This housing joins a robot arm to its torso and holds the first joint's drive. Datum: the centre of the joint's trim ring, with z outward along the axis and x level toward the robot's back. Angles run from x toward y.

- Foot at z = −125, on a plate with a 126 pilot 2.5 deep, eight M6 threads on a 140 circle, one of them at 0°, and a 6 mm dowel midway to the next, at 22.5°.
- The drive enters from the front. Its 115 flange seats at z = −4 and its 94 h7 body centres it. Ten M4 screws on a 102 circle, on a 30° pitch with none at 0° and 180°, and a 3 mm dowel at 285° hold it. The dowel's hole must lie in a position zone of 0.025 from the seat and the pilot bore.
- The drive reaches back to z = −102. Its plug and wires stand out to a radius of 52 there and are connected by hand from the chest side, at 180°.
- Trim ring: bore 120, from z = −4.5 to 4.
- A cover with a 133 opening slides over the housing to z = −28.
- Loads: 200 N m bending, 137 N m torque.
- 120 a year, partly in view.

Almost everything here is round about one axis, so I turn it from thick 6061-T6 tube, then mill one window and drill the holes on a CNC mill. The dowel holes are reamed there too, each end centred by its own pilot or spigot: a jig's play would use up the 0.025 mm zone of the drive's dowel. The foot's end comes first, and a pin in its dowel hole then gives the angle for the window and the drive's end.

The body is 128 mm outside and 121 mm inside. The bore leaves about 8 mm beyond the plug's wires, and the outside leaves 2.5 mm to the cover. At the front a 10 mm deep ring closes in to the 94 mm pilot and takes the M4 threads. A 120 mm nose carries the trim ring.

The window is 56 mm wide and 32 mm high, from z = −112 to −80, so the plug lies behind it. It weakens the 3.5 mm wall, yet 200 N m there gives only 200 000 / 26 500 = 8 MPa.

The foot flange is 156 × 10 mm. Heads of M6 screws on the 140 mm circle clear the body by 1 mm. A 2 mm spigot centres the foot, and the reamed dowel hole clocks it.

The part in CadQuery (millimetres):

```python
"""Arm root."""

import math
import cadquery as cq

RING_W, RING_WALL, RING_GAP = 9, 2, 0.5  # the ring cover over each joint
FACE = RING_W / 2  # a link ends this far from the ring's centre
ROLL_SEAT = -1  # a roll joint's seat, from its ring's centre
FIT = 0.02
PRESS = 0.011
LEAD_IN = 0.5
HOUSING_FLANGE, SEAT_RING = 3, 10
LINK_ANGLE = 270
DOWEL_D = 3
DOWEL_SEAT = 3.5


class SIZE_25:
    ring_d, od, body = 124, 115, 90
    pcd, n, screw = 102, 12, 4


class ROOT:
    foot_z, flange_d, flange_t = -125, 156, 10
    pcd, n = 140, 8
    d, bore, pilot_d, pilot_l = 128, 121, 126, 2


class WINDOW:  # in the root, toward the chest: J1's plug is reached through it
    angle, z, w, h, r, floor = 180, -96, 56, 32, 10, 50


CLEAR = {6: 6.6}


def chamfered(outline):
    """An outline of (diameter, z) and (diameter, z, chamfer) corners, with the chamfers cut."""
    out = []
    for k, (d, z, *size) in enumerate(outline):
        for other in (outline[k - 1], outline[(k + 1) % len(outline)]) if size else ():
            share = size[0] / math.hypot((other[0] - d) / 2, other[1] - z)
            out.append((d + (other[0] - d) * share, z + (other[1] - z) * share))
        out += [] if size else [(d, z)]
    return out


def turned(outline, origin=(0, 0, 0)):
    """A round piece, from its (diameter, z) outline."""
    points = [(d / 2, z) for d, z in outline]
    return cq.Workplane("XZ", origin=origin).polyline(points).close().revolve(360, (0, 0, 0), (0, 1, 0))


def neck_bore(m, seat):
    """Counterbore for the gear's flange, and the H7 pilot of the motor housing, as (diameter, z) from the ring's centre."""
    z, mouth = seat - HOUSING_FLANGE, FACE - RING_GAP
    pilot_d = m.body + 4
    return [(m.od + 1, mouth), (m.od + 1, z), (pilot_d + 2 * LEAD_IN, z), (pilot_d, z - LEAD_IN), (pilot_d, z - SEAT_RING)]


def root_outline():
    m, foot = SIZE_25, ROOT.foot_z
    nose_d = m.ring_d - 2 * RING_WALL
    bore = neck_bore(m, ROLL_SEAT)
    return chamfered([
        (ROOT.bore, foot - ROOT.pilot_l), (ROOT.pilot_d - 2 * FIT, foot - ROOT.pilot_l, LEAD_IN), (ROOT.pilot_d - 2 * FIT, foot),
        (ROOT.flange_d, foot, LEAD_IN), (ROOT.flange_d, foot + ROOT.flange_t, LEAD_IN),
        (ROOT.d, foot + ROOT.flange_t), (ROOT.d, -FACE, 1.8), (nose_d, -FACE), (nose_d, FACE - RING_GAP, 0.3),
        *bore, (ROOT.bore, bore[-1][1])])


J1_TURN = WINDOW.angle - LINK_ANGLE  # the module's socket looks at the window


def root_window():
    return (
        cq.Workplane("YZ", origin=(WINDOW.floor, 0, WINDOW.z))
        .rect(WINDOW.w, WINDOW.h)
        .extrude(ROOT.d / 2)
        .edges("|X")
        .fillet(WINDOW.r)
        .rotate((0, 0, 0), (0, 0, 1), WINDOW.angle)
    )


def housing_dowel(m, z):
    """The reamed hole of the dowel that clocks the module, with its drill point."""
    drill, ream, depth = DOWEL_D - 0.2, DOWEL_D - PRESS, DOWEL_SEAT + 1.5
    full = depth - 0.3 * drill
    reach = full - 0.5
    outline = [(0, 0.2), (ream, 0.2), (ream, -reach), (drill, -reach), (drill, -full), (0, -depth)]
    return turned(outline, (m.pcd / 2, 0, z)).rotate((0, 0, 0), (0, 0, 1), 180 / m.n + J1_TURN)


seat_z = ROLL_SEAT - HOUSING_FLANGE
seat = cq.Workplane("XY", origin=(0, 0, seat_z))
flange = cq.Workplane("XY", origin=(0, 0, ROOT.foot_z + ROOT.flange_t))

root = turned(root_outline()).cut(root_window())

# The gear's screw ring, tapped all round, and its dowel
root = (
    root.copyWorkplane(seat)
    .polarArray(SIZE_25.pcd / 2, J1_TURN, 360, SIZE_25.n)
    .hole(SIZE_25.screw)
    .cut(housing_dowel(SIZE_25, seat_z))
)

# The foot's screws and dowel
root = (
    root.copyWorkplane(flange)
    .polarArray(ROOT.pcd / 2, 0, 360, ROOT.n)
    .hole(CLEAR[6])
    .copyWorkplane(flange)
    .polarArray(ROOT.pcd / 2, 180 / ROOT.n, 360, 1)
    .hole(6.02)
)

result = root
```
